This part holds a robot car's camera head on a friction hinge.

Datum: its seat, at the front screw, x rearward.
- The pedestal has two keys, 2 mm high, that span x −6.9 to 15.6, y ±13.1. Side rails stand at y ±15.2. Hooks reach in to y ±14.2 at z 15.2, from x −1 to 12.5.
- Two 2.9 mm tapping screws rise 8 mm above the seat at x 0 and 8.5.
- Hinge axis: x 9.5, z 19.5, across the car. The head's lug is 16.8 mm wide. An M2 × 25 screw with 5 mm washers and a lock nut clamps it with 100 N; only the screw's head is within reach of a key.
- The head's neck sweeps 6.5 mm above the axis, from 22° up to 30° down.
- At 22° up, the lug's heel must land at z 15, x 14.7.
- Lifting by the head: 30 N. Yearly need: 2,000.

The seat, the hooks and the heel's stop fix a box 15 mm high, and the hinge needs two ears on it. It is moulded upright in ABS, open below, with 1.8 mm walls. A slide on each side forms the hinge hole and pockets.

A cross wall and the rear wall bound a room that fits the keys. Two bosses run from the roof to the seat, so the screws draw solid plastic down and do not bend the roof.

The long upper edges are rounded to 3 mm. Under the hooks they stay square, because the rounding would fall away by 1.2 mm there.

The ears are 3 mm thick, and the tops of their lobes stay within 6.3 mm of the axis, under the neck. The right ear's hexagon pocket keeps the nut from turning. The left ear has the washers' seat, which opens upward into a notch; closed, it would leave a skin of only 0.25 mm.

The part in CadQuery (millimetres):

```python
"""Camera foot. A rounded box, open below, with the two ears of the tilt hinge and two bosses for the base's screws.

Drawn from the car's origin: the brief's datum, the seat at the front screw, lies at x 35.5, y 0, z 106.
"""

from math import cos, radians, tan
import cadquery as cq

DRAFT, CORE_DRAFT, LEAD_IN = 1, 0.6, 0.3
NUT = {2: (4, 1.6), 2.5: (5, 2), 3: (5.5, 2.4), 4: (7, 3.2)}  # ISO 4032: across flats, height
FOOT_Z, FOOT_H, FOOT_X, FOOT_HALF, FOOT_WALL, FOOT_RIB_X = 106, 15, (20, 53), 15, 1.8, 28.5
FOOT_TOP_R, FOOT_LOW_R = 3, 2.5
JAW_X = (34.5, 48)
BASE_SCREWS, BASE_SCREW, BASE_BOSS_D = [(35.5, 0), (44, 0)], (2.9, 22), 5.8  # through platform and base into the foot
HINGE = (45, 0, 125.5)
EAR_Y, EAR_T, HINGE_HOLE, WASHER_SEAT, HINGE_NUT_SEAT = 8.4, 3, 2.2, 10.4, 9.9
WASHER_D = 5
EAR_EDGE = [(-7.5, -4.5), (-7, 1.5), (-4.6, 4.2), (-2, 4.2), (0, 2.9), (1.6, 4.2), (3.8, 4.2), (5.6, 1.8), (6, -4.5)]


def boss(d, start, end, draft):
    """A round boss or hole, d across at its start, that narrows toward its end by the draft."""
    way = cq.Vector(*end) - cq.Vector(*start)
    return cq.Solid.makeCone(d / 2, d / 2 - way.Length * tan(radians(draft)), way.Length, cq.Vector(*start), way)


def pad(x, y, z, draft=DRAFT):
    """A rectangular pad or pocket, full size at z[0], that narrows toward z[1] by the draft."""
    lean = abs(z[1] - z[0]) * tan(radians(draft))
    length, width = x[1] - x[0], y[1] - y[0]
    return (
        cq.Workplane("XY", origin=((x[0] + x[1]) / 2, (y[0] + y[1]) / 2, z[0]))
        .rect(length, width)
        .workplane(offset=z[1] - z[0])
        .rect(length - 2 * lean, width - 2 * lean)
        .loft(ruled=True)
    )


def hinge_pockets():
    """The way of the hinge screw: on the left a seat for its washer that opens into the ear's notch, on the right a hexagon that holds the lock nut."""
    x, _, z = HINGE
    hole = cq.Workplane("XZ", origin=(x, FOOT_HALF, z)).circle(HINGE_HOLE / 2).extrude(2 * FOOT_HALF)
    seat = cq.Workplane("XZ", origin=(x, -WASHER_SEAT, z)).circle((WASHER_D + 0.3) / 2).extrude(FOOT_HALF - WASHER_SEAT)
    notch = cq.Workplane("XZ", origin=(x, -WASHER_SEAT, z + 2.5)).rect(2.4, 5).extrude(FOOT_HALF - WASHER_SEAT)
    nut = (
        cq.Workplane("XZ", origin=(x, HINGE_NUT_SEAT, z))
        .polygon(6, (NUT[2][0] + 0.06) / cos(radians(30)))
        .extrude(HINGE_NUT_SEAT - FOOT_HALF)
    )
    return hole.union(seat).union(notch).union(nut)


top, (x0, x1) = FOOT_Z + FOOT_H, FOOT_X

lean = (HINGE[2] - top) * tan(radians(CORE_DRAFT))
ear = pad(FOOT_X, (EAR_Y - lean, EAR_Y + EAR_T + lean), (top, top + 10), CORE_DRAFT)
ear_profile = (
    cq.Workplane("XZ")
    .polyline([(HINGE[0] + x, HINGE[2] + z) for x, z in EAR_EDGE])
    .close()
    .extrude(FOOT_HALF, both=True)
)
ears = ear.union(ear.mirror("XZ")).intersect(ear_profile)

foot = (
    pad(FOOT_X, (-FOOT_HALF, FOOT_HALF), (FOOT_Z + FOOT_LOW_R, top))
    .union(pad(FOOT_X, (-FOOT_HALF, FOOT_HALF), (FOOT_Z + FOOT_LOW_R, FOOT_Z)))
    .edges("|X and >Z")
    .fillet(FOOT_TOP_R)
    .edges("|X and <Z")
    .fillet(FOOT_LOW_R - 0.1)
)
# square shoulders under the hooks
foot = foot.union(pad((JAW_X[0] - 0.3, JAW_X[1] + 0.3), (-FOOT_HALF + 0.15, FOOT_HALF - 0.15), (top - 4, top)))

inner = FOOT_HALF - FOOT_WALL
for room in ((x0 + FOOT_WALL, FOOT_RIB_X - 1.1), (FOOT_RIB_X, x1 - FOOT_WALL)):
    foot = foot.cut(pad(room, (-inner, inner), (FOOT_Z, top - FOOT_WALL)))
foot = (
    foot.edges("|X")
    .filter(lambda e: abs(e.Center().z - top + FOOT_WALL) < 0.01 and abs(e.Center().y) < inner)
    .fillet(1.2)
)

for x, y in BASE_SCREWS:
    foot = (
        foot.union(cq.Workplane(obj=boss(BASE_BOSS_D + 0.2, (x, y, top - FOOT_WALL), (x, y, FOOT_Z), CORE_DRAFT)))
        .cut(cq.Workplane(obj=boss(0.8 * BASE_SCREW[0], (x, y, FOOT_Z), (x, y, top - FOOT_WALL), CORE_DRAFT)))
        .cut(cq.Workplane(obj=boss(BASE_SCREW[0] + LEAD_IN, (x, y, FOOT_Z), (x, y, FOOT_Z + 2 * LEAD_IN), 45)))
    )

result = foot.union(ears).cut(hinge_pockets())
```
